Each track frame of a tracked carrier stands on the hull's side wall with two feet. Screws clamp the feet. This part locates a foot and takes its shear, so that the screws need not.

- Hull wall: S355, 4.76 mm thick. It may be bored to suit, must stay watertight and must end flush inside.
- Foot: 12.7 mm thick, flat on the wall's outer face, with a 25 mm hole right through it.
- Worst load on one foot: 23 kN along the carrier when a stone jams the track, with 6.3 kN of weight.
- The frame is offered up from the side by hand and hoist.
- Mud, water and road salt; the hull is painted.
- 160 a year.

The two loads combine to 23.8 kN across the joint. I turn a stepped pin from S355 bar, which welds readily to the S355 wall.

A 20 mm stub enters the wall, and the larger head seats on the outer face, which sets how far it stands out. The stub is 3.76 mm long and stops 1 mm short of the inner face. That recess takes a plug weld, ground flush, which also seals the hole. Shear in the stub is 23,800 / 314 = 76 MPa. The stub alone, with 2.76 mm of full diameter behind its chamfer, would press on the wall with 431 MPa, over the 355 MPa at which S355 yields. The weld must therefore fill the recess right to its rim: over the wall's whole 4.76 mm the pressure is 23,800 / (20 x 4.76) = 250 MPa.

The head is 24.6 mm across, 0.4 mm under the foot's hole, so two feet can go on together if their spacing is within 0.4 mm of the spigots'. A welded frame can be out by 1 mm or more, so the feet's holes must be bored to that spacing after the frame is welded. It stands out 11 mm, within the foot's thickness. A 2 mm chamfer leads the foot on. The 9 mm left of full diameter bears 107 MPa.

The part in OpenSCAD (millimetres):

```openscad
// Frame spigot. Its stub is plug-welded in the hull's side from within, and ground flush

$fn = 96;

T5 = 4.76;
DOWEL_D = 25;  // a spigot on the hull locates each foot and takes its shear
DOWEL_PLAY = 0.4;
DOWEL_L = 11;
DOWEL_STUB = 20;

STUB_CHAMFER = 1;
TIP_CHAMFER = 2;

r = (DOWEL_D - DOWEL_PLAY) / 2;
stub = DOWEL_STUB / 2;

// The (radius, z) outline of a turned piece.
module half_section() {
    polygon([
        [0, 1 - T5],
        [stub - STUB_CHAMFER, 1 - T5],
        [stub, 1 - T5 + STUB_CHAMFER],
        [stub, 0],
        [r, 0],
        [r, DOWEL_L - TIP_CHAMFER],
        [r - TIP_CHAMFER, DOWEL_L],
        [0, DOWEL_L]
    ]);
}

module spigot() {
    rotate_extrude() half_section();
}

spigot();
```
